A toy beetle's gearbox is too short for its rear legs. Two side members extend it; this is the right one. The datum is the crank shaft's axis and the middle plane; x runs rearward, y up and z outward to the right, in mm.

1. Two C-clips behind the gearbox, reaching 2.2 either side of the middle plane, take 3.0 pins at (14.9, 14.8) and (13.7, 1.3).
2. The rear leg turns at (23.5, 17.8). Its 4.7 bore runs from z 10.7 to 21.1, with room beyond for a catch. It must come off by hand.
3. The beetle's back has a socket 3.0 across and 5.7 deep. Its mouth is at (24.8, 29.1), z 9.5, and it leans 8 degrees forward from upright.
4. The left member has six-sided holes, 1.94 across flats and 3.1 deep, at (30.5, 19.5) and (40, 19.5).
5. The leg carries up to 0.5 N.
6. 200,000 a year.

Four neighbours meet here, so I start from a plate that joins their positions: 1.3 mm of ABS from z 9.2 to 10.5, with a rim turned inward to z 5 that stiffens it. It is moulded with a straight pull to the side.

Two 3.0 pins run from the plate to the middle plane and snap into the clips. They thicken slightly toward the plate, and a rib backs each one outside the clip. Two 2 mm dowels, 3 long, are pressed into the left member.

The leg turns on a hollow split peg, 4.6 across. Its barbs, 5.2 across, catch at z 21.3, 0.2 past the bore, and slope on the underside so that a pull closes the peg and frees the leg. Windows in the plate let the mould reach under them.

For the back, an upright pin of 3.06, 5.5 long, is pressed into the 3.0 socket. It stands on a shoulder 3.6 across. The rear end is a hollow block that reaches out to z 16.

CAD program (CadQuery, mm):

```python
"""Side member right. It is drawn with z outward, as in the brief; the last step mirrors it, so in the finished solid outward is minus z."""

import math
import cadquery as cq

DRAFT = 1  # degrees
FINE_DRAFT = 0.6  # on pegs, bosses and ribs
SHUT_DRAFT = 3  # where steel shuts on steel
WALL = 1.3
BLEND = 0.6  # in the inside corners of shells
RIB = 1.1
CRUSH = 0.06  # by which the flats of a six-sided socket grip a round pin
PLAY = 0.2  # end float and running clearance
CASE_W = 10.5
CASE_TOP = 23.3
REAR_TOP = (13, CASE_TOP)
REAR_BOTTOM = (10.4, -5)
DOWEL_D = 2
DOWEL_LENGTH = 3
FORKS = (8.3, 21.8)  # the two C-clips: down the rear face from its top corner
FORK = (6.2, 4.4, 2.2)  # wide, long, thick in each half
FORK_PIN = (3, 2.7)  # diameter, and how far off the rear face
PEG_D = 4.6
PEG_BORE = 2.2
PEG_SLOT = (1, 7.4)  # wide, deep
BARB_D = 5.2
BARB = (2.2, 1.2)  # wide, long
BARB_FACET = 10  # slope of the two facets that run along the peg under each barb
BARB_RAMP = 30  # of the underside, from the axis: a pull cams the peg shut, and the leg comes off
PIVOT_BORE = 4.7  # at the barbs, where the drafted peg is slimmest
LONG_PEG = (-23.5, 17.8, 21.3)
REAR_PEG = (0, 17.8, 19.4)
HEAD_SOCKET = (-28.6, 9.5, 3, -12)  # X, Y, bore, lower end: for the beetle's side members
BACK_AT = (-5.2, 37)  # the beetle's back, a shell that is called the head here and is turned round
BACK_TILT = 8
MEMBER_PLATE = (9.2, CASE_W)
MEMBER_FLANGE = 5  # inner edge
MEMBER_HEEL = 17.5  # its lower edge is level up to here
MEMBER_OUTLINE = [(21, 11.5, 2), (42, 14.5, 2)]  # and then rises
MEMBER_TOP = (20, 25.2)  # its upper edge is level from here on
MEMBER_END = [(44, 16.5, 0.8), (47, 15.8, 0.8), (54, 22, 0.8), (50.5, 26.3, 0.8), (44, 26.3, 0.8)]
MEMBER_END_OUT = 16
MEMBER_DOWELS = [(30.5, 19.5), (40, 19.5)]
MEMBER_BOSS_D = 3.4  # under a dowel
MEMBER_PIN = (5.5, 4.4)  # goes so far into the head's socket; 0.8 more than the diameter of its shoulder


def polar(length, angle, origin=(0, 0)):
    return (origin[0] + length * math.cos(math.radians(angle)), origin[1] + length * math.sin(math.radians(angle)))


def lean(height, draft=DRAFT):
    return abs(height) * math.tan(math.radians(draft))


def bearing(a, b):
    return math.degrees(math.atan2(b[1] - a[1], b[0] - a[0]))


REAR_DOWN = bearing(REAR_TOP, REAR_BOTTOM)


def behind(down, off):
    """A point measured down the gearbox's rear face and off it, in the gearbox's frame."""
    return polar(off, REAR_DOWN + 90, polar(down, REAR_DOWN, REAR_TOP))


LEG_PITCH = REAR_PEG[0] - LONG_PEG[0]
MEMBER_PEG = (REAR_PEG[0] + LEG_PITCH, *LONG_PEG[1:])


def outline(points, z=0, inset=0):
    """The wire at height z that lies inset inside these points: (x, y) is a sharp corner, (x, y, r) a rounded one."""
    flat = [cq.Vector(p[0], p[1], z) for p in points]
    count = len(flat)
    hand = math.copysign(1, sum(flat[k - 1].cross(flat[k]).z for k in range(count)))
    inward = [cq.Vector(0, 0, hand).cross((flat[k] - flat[k - 1]).normalized()) for k in range(count)]
    flat = [p + (a + b) * (inset / (1 + a.dot(b))) for p, a, b in zip(flat, inward, inward[1:] + inward[:1])]
    sides = [b - a for a, b in zip(flat, flat[1:] + flat[:1])]
    ways = [side.normalized() for side in sides]
    cuts = []
    for k, point in enumerate(points):
        bend = math.atan2(ways[k - 1].cross(ways[k]).z, ways[k - 1].dot(ways[k]))
        radius = max(point[2] - inset * math.copysign(1, bend * hand), 0.15) if len(point) > 2 else 0
        cuts.append(min(radius * math.tan(abs(bend) / 2), 0.49 * sides[k - 1].Length, 0.49 * sides[k].Length))
    edges = []
    for k in range(count):
        after = (k + 1) % count
        start = flat[k] + ways[k] * cuts[k]
        if cuts[k]:
            edges.append(cq.Edge.makeTangentArc(flat[k] - ways[k - 1] * cuts[k], ways[k - 1], start))
        edges.append(cq.Edge.makeLine(start, flat[after] - ways[k] * cuts[after]))
    return cq.Wire.assembleEdges(edges)


def skinned(wires):
    return cq.Workplane(obj=cq.Solid.makeLoft(wires, True))


def prism(points, z0, z1, inset=0, draft=DRAFT, bevel=0):
    """An outline drawn from z0 to z1; it narrows by the draft and may end in a bevel."""
    levels = [(z0, inset), (z1 - math.copysign(bevel, z1 - z0), inset + lean(abs(z1 - z0) - bevel, draft))]
    if bevel:
        levels.append((z1, levels[1][1] + bevel))
    return skinned([outline(points, *level) for level in levels])


def fuller(points, more):
    """The same outline with larger corner radii."""
    return [(x, y, r + more) for x, y, r in points]


def both_sides(points):
    """A half outline (x, half width), closed by its mirror image."""
    return [*points, *[(x, -y) for x, y in points[::-1]]]


def revolved(section):
    """A section (radius, height), turned round the z axis."""
    return cq.Workplane("XZ").polyline(section).close().revolve(360, (0, 0, 0), (0, 1, 0))


def post(at, d, z0, z1, draft=FINE_DRAFT, bevel=0):
    """A round boss, pin or core that is d across at z0 and narrows toward z1."""
    end, neck = d / 2 - lean(z1 - z0, draft), z1 - math.copysign(bevel, z1 - z0)
    section = [(0, z0), (d / 2, z0), *([(end, neck), (end - bevel, z1)] if bevel else [(end, z1)]), (0, z1)]
    return revolved(section).translate((at[0], at[1], 0))


def oblong(x0, x1, y0, y1):
    return [(x0, y0), (x1, y0), (x1, y1), (x0, y1)]


def turned(points, angle, at=(0, 0)):
    return [polar(y, angle + 90, polar(x, angle, at)) for x, y in points]


def barb_window(at, angle, base, z0, wall, top, d=PEG_D, barb_d=BARB_D):
    """The room of the blade with which the mould forms the underside of one barb, on a peg that is d across at its base.
    Its inner corners run on the peg's surface; beyond the level wall its other sides shut on the opposite half of the mould, and lean."""
    def level(z):
        free = min(abs(top - z), abs(top - wall))
        sunk, spread = lean(abs(top - z) - free, FINE_DRAFT), lean(free, SHUT_DRAFT)
        radius, half = d / 2 - lean(top - base, FINE_DRAFT) + lean(free, FINE_DRAFT) - 0.02, BARB[0] / 2 + spread
        ridge = math.sqrt(radius**2 - half**2) + lean(half, BARB_FACET) - sunk
        side = [(ridge - lean(half + sunk, BARB_FACET), half + sunk), (barb_d / 2 + 0.3 + spread + sunk, half + sunk)]
        return outline(turned([(ridge, 0), *both_sides(side)], angle + 90, at), z)

    return skinned([level(z) for z in sorted({z0, wall, (wall + top) / 2, top})])


def barb_level(catch, d):
    """The height at which the sloped underside of a peg's barbs is d across."""
    return catch + (d - PIVOT_BORE) / 2 / lean(1, BARB_RAMP)


def peg_barbs(at, catch):
    """Two opposite barbs. They have a ramp each way."""
    foot_d, crest, tip = PEG_D - 1, barb_level(catch, BARB_D), catch + BARB[1]
    section = [(foot_d / 2, barb_level(catch, foot_d)), (BARB_D / 2, crest), (BARB_D / 2, crest + 0.1), (PIVOT_BORE / 2 - 0.1, tip), (foot_d / 2, tip)]
    strip = cq.Workplane("XY", origin=(0, 0, catch)).box(BARB[0] - 0.2, 2 * BARB_D, 10)
    return revolved(section).intersect(strip).translate((at[0], at[1], 0))


def slit(at, width, reach, tip, root):
    """It ends in a round root."""
    r = width / 2
    wide = r + lean(tip - root, FINE_DRAFT)
    return (
        cq.Workplane("YZ")
        .polyline([(-wide, tip + 1), (wide, tip + 1), (r, root), (-r, root)])
        .close()
        .extrude(reach, both=True)
        .edges("|X and <Z")
        .fillet(r - 0.05)
        .translate((at[0], at[1], 0))
    )


def split_peg(at, base, catch):
    """A hollow peg that is slit at its tip; each half takes a barb."""
    tip = catch + BARB[1]
    return (
        post(at, PEG_D, base, tip, bevel=0.3)
        .cut(post(at, PEG_BORE, tip, base))
        .cut(slit(at, PEG_SLOT[0], BARB_D, tip, tip - PEG_SLOT[1]))
    )


def member_outline():
    heel, end = behind(FORKS[1] + 4, 0.02), MEMBER_END[0][0] + RIB
    return [behind(1.5, 0.02), heel, (MEMBER_HEEL, heel[1], 2), *MEMBER_OUTLINE, (end, MEMBER_END[0][1] + 0.5), (end, MEMBER_TOP[1]), (*MEMBER_TOP, 2)]


def member_end():
    """The block at a side member's rear end."""
    foot = prism(MEMBER_END, MEMBER_PLATE[0], HEAD_SOCKET[1], draft=0)
    return foot.union(prism(MEMBER_END, HEAD_SOCKET[1], MEMBER_END_OUT, bevel=0.4))


def member_end_room(inset):
    """The hollow in that block."""
    room = prism(fuller(MEMBER_END, inset + 0.2), MEMBER_PLATE[0] - 1, MEMBER_END_OUT - inset, inset)
    return room.faces(">Z").edges().fillet(inset / 2)


def side_member():
    """In the gearbox's frame. Its cross pins snap into both rear forks; it carries a rear leg on its peg and the head on its upright pin."""
    inner, outer = MEMBER_PLATE
    socket_x, socket_y, socket_d, socket_end = HEAD_SOCKET
    depth, shoulder_d = MEMBER_PIN
    pins = [behind(down, FORK_PIN[1]) for down in FORKS]
    foot = polar(socket_end, BACK_TILT + 90, polar(-socket_x, BACK_TILT, BACK_AT))
    upright = cq.Plane(origin=(*foot, socket_y), xDir=(0, 0, 1), normal=(*polar(1, BACK_TILT + 90), 0))

    member = prism(member_outline(), inner, outer, draft=0)
    room = prism(member_outline(), MEMBER_FLANGE, inner, RIB).faces(">Z").edges().fillet(BLEND)
    member = member.union(prism(member_outline(), inner, MEMBER_FLANGE).cut(room))
    for at in pins:
        member = member.union(post(at, FORK_PIN[0], 0, inner, -FINE_DRAFT))
    for at in pins:
        rib = turned(oblong(-FORK_PIN[1] + 0.3, 0, -RIB / 2, RIB / 2), REAR_DOWN + 90, at)
        member = member.union(prism(rib, inner, FORK[2] + PLAY, -0.1, FINE_DRAFT))
    for at in MEMBER_DOWELS:
        member = member.union(post(at, MEMBER_BOSS_D, inner, 0))
    member = member.union(member_end()).cut(member_end_room(WALL))

    shoulder = cq.Workplane(upright).circle((shoulder_d - 0.8) / 2).extrude(-(foot[1] - MEMBER_TOP[1] + 0.8))
    pin = cq.Workplane(upright).circle((socket_d + CRUSH) / 2).extrude(depth).faces(">Y").edges().chamfer(0.3)
    member = member.union(shoulder).union(pin)

    member = member.union(split_peg(MEMBER_PEG[:2], outer, MEMBER_PEG[2]))
    for angle in (0, 180):
        member = member.cut(barb_window(MEMBER_PEG, angle, outer, inner - 1, inner, barb_level(MEMBER_PEG[2], BARB_D)))
    member = member.union(peg_barbs(MEMBER_PEG, MEMBER_PEG[2]))
    for at in MEMBER_DOWELS:
        member = member.union(post(at, DOWEL_D, 0, -DOWEL_LENGTH, 0, 0.3))
    return member


result = side_member().mirror("XY")
```
